- Job: joins the two focus knobs of a student microscope and carries the drive between them.
- Distances are from the arm's middle plane.
- Bearings: plain 3.2 mm holes in the plastic arm, from 18 to 21 mm on each side.
- A nylon friction cone with a 2.94 mm bore sits fast on the shaft, 5.5 to 10 mm to the left. It is pushed on from one end.
- A pinion with a 3.2 mm bore turns freely on the shaft beside the cone.
- The knobs begin 21.5 mm out, and their outer faces lie at 40.5 mm. Their bores will be made to suit the shaft.
- Torque from one knob to the cone: at most 0.1 N m, where the friction drive slips.
- Dry rooms, touched only through the knobs.
- 50,000 a year.

The shaft has to turn freely in 3.2 mm holes, grip three plastic parts and let the cone and pinion pass over its ends.

I take 3 mm cold-heading steel wire, which leaves 0.2 mm of play in the bearings. At this volume it is headed, not turned, then knurled where cone and knobs sit, and zinc plated.

The last 9 mm at each end are reduced to 2.5 mm. A knurl raises the surface, and from 2.5 mm it can still pass the cone's 2.94 mm bore. A 0.5 mm long cone leads from one diameter to the other, and 0.3 mm chamfers start the knobs.

At 77 mm overall, the shaft reaches 17 mm into each knob and stops 2 mm short of its outer face. The thin end is the weakest section: 16 x 100 N mm / (π x 2.5³) = 33 MPa in torsion, which is low for this steel.

The model, in CadQuery:

```python
"""Focus shaft."""

import cadquery as cq

shaft_d = 3
shaft_l = 77
shaft_chamfer = 0.3
shaft_end_d, shaft_end_l = 2.5, 9  # knurled ends, thin enough to pass through cone, pinion and bearings


def shaft_profile():
    r, end = shaft_end_d / 2, shaft_l / 2
    half = [(shaft_d / 2, end - shaft_end_l - 0.5), (r, end - shaft_end_l), (r, end - shaft_chamfer), (r - shaft_chamfer, end), (0, end)]
    return [(x, -z) for x, z in half[::-1]] + half


shaft = cq.Workplane("XZ").polyline(shaft_profile()).close().revolve(360, (0, 0), (0, 1))

result = shaft
```
